- Middle gear of a toy robot's wheel drive: it takes the motor's motion and passes it on, slowed 16:1 over both meshes.
- It turns on a fixed, greased 2 mm steel pin. Datum: the 4.2 mm boss that holds one end of the pin. The lid's flat face is at 6.8 mm, and the case floor 0.7 mm below the datum.
- Motor pinion: nylon, 10 teeth, module 0.5, profile shift +0.3, axis 12.5 mm away, from 0.9 to 6.9 mm.
- Output gear: nylon, 40 teeth, module 0.5, shift −0.3, axis 12.5 mm away, from 3.6 to 6.1 mm. Its hub, 3.6 mm across, runs on down past this gear.
- Speed about 2,600 rpm. When a child scrubs the robot along the floor, the output gear pushes back with 7.2 N.
- 200,000 a year, indoors.

Each mesh must give 4:1, so the part carries 40 teeth for the motor pinion and 10 for the output gear. Shifts of −0.3 and +0.3 match the neighbours and keep both centre distances at 12.5 mm.

Acetal runs well against nylon and on a greased pin, and moulding forms both gears in one piece, always in line. The bore is 2.15 mm.

The large gear is 2.5 mm wide and ends 0.4 mm short of the output gear. The small one is 4.5 mm long, so the output gear's full 2.5 mm stays engaged. With a form factor of 0.25, scrubbing gives 7.2 / (2.5 × 0.5 × 0.25) = 23 MPa at its roots.

A recess leaves a 1.4 mm web. A 4.2 mm hub stands 0.55 mm out from the large gear's flat face, so three pin gates on that face can leave stubs that touch nothing. End play is 0.35 mm.

The part in CadQuery (millimetres):

```python
"""Cluster gear. The brief's datum, the end of the case's boss, is at z = 23.1; z points toward the lid."""

import math
import cadquery as cq

PLAY = 0.15  # between mouldings that only lie side by side
RUNNING = 2.2
MODULE = 0.5
PINION = 10
GEAR = 40
SHIFT = 0.3
BACKLASH = 0.1
CASE_TOP = 29.9
CLUSTER_TEETH = (23.8, 26.3)
GEAR_WEB = 1.4
CLUSTER_SEAT = CLUSTER_TEETH[0] - 0.7  # the end of the case's boss; the large gear's flat face, which carries the gates, lies 0.7 above it


def polar(radius, angle):
    return radius * math.cos(math.radians(angle)), radius * math.sin(math.radians(angle))


def lean(height, draft):
    return abs(height) * math.tan(math.radians(draft))


def post(d, z0, z1, draft):
    """A round pin of diameter d at z0 that narrows toward z1."""
    return (
        cq.Workplane("XZ")
        .polyline([(0, z0), (d / 2, z0), (d / 2 - lean(z1 - z0, draft), z1), (0, z1)])
        .close()
        .revolve(360, (0, 0), (0, 1))
    )


def teeth(count, shift, z0, z1):
    """An involute spur gear, 20 degrees, with a tooth on +x."""
    pitch, angle = MODULE * count / 2, math.radians(20)
    base, root, tip = pitch * math.cos(angle), pitch + MODULE * (shift - 1.25), pitch + MODULE * (shift + (0.9 if shift > 0 else 1))
    thick = (MODULE * (math.pi / 2 + 2 * shift * math.tan(angle)) - BACKLASH / 2) / (2 * pitch) + math.tan(angle) - angle
    middle = (base + tip) / 2

    def point(radius, tooth, side):
        roll = math.acos(min(base / radius, 1))
        return polar(radius, 360 * tooth / count + side * math.degrees(thick - math.tan(roll) + roll))

    profile = cq.Workplane("XY", origin=(0, 0, z0)).moveTo(*point(root, 0, -1))
    for k in range(count):
        if k > 0:
            profile = profile.lineTo(*point(root, k, -1))
        profile = (
            profile.lineTo(*point(base, k, -1))
            .threePointArc(point(middle, k, -1), point(tip, k, -1))
            .lineTo(*point(tip, k, 1))
            .threePointArc(point(middle, k, 1), point(base, k, 1))
            .lineTo(*point(root, k, 1))
        )
    return profile.close().extrude(z1 - z0)


web = CLUSTER_TEETH[0] + GEAR_WEB
hub = cq.Workplane("XY", origin=(0, 0, CLUSTER_SEAT + PLAY)).circle(4.2 / 2).extrude(web - CLUSTER_SEAT - PLAY)
bore = cq.Workplane("XY", origin=(0, 0, 22)).circle((RUNNING - 0.05) / 2).extrude(31 - 22)

result = (
    teeth(GEAR, -SHIFT, *CLUSTER_TEETH)
    .union(hub)
    .cut(post(16, CASE_TOP, web, 2))
    .union(teeth(PINION, SHIFT, web, CASE_TOP - 0.2))
    .cut(bore)
)
```
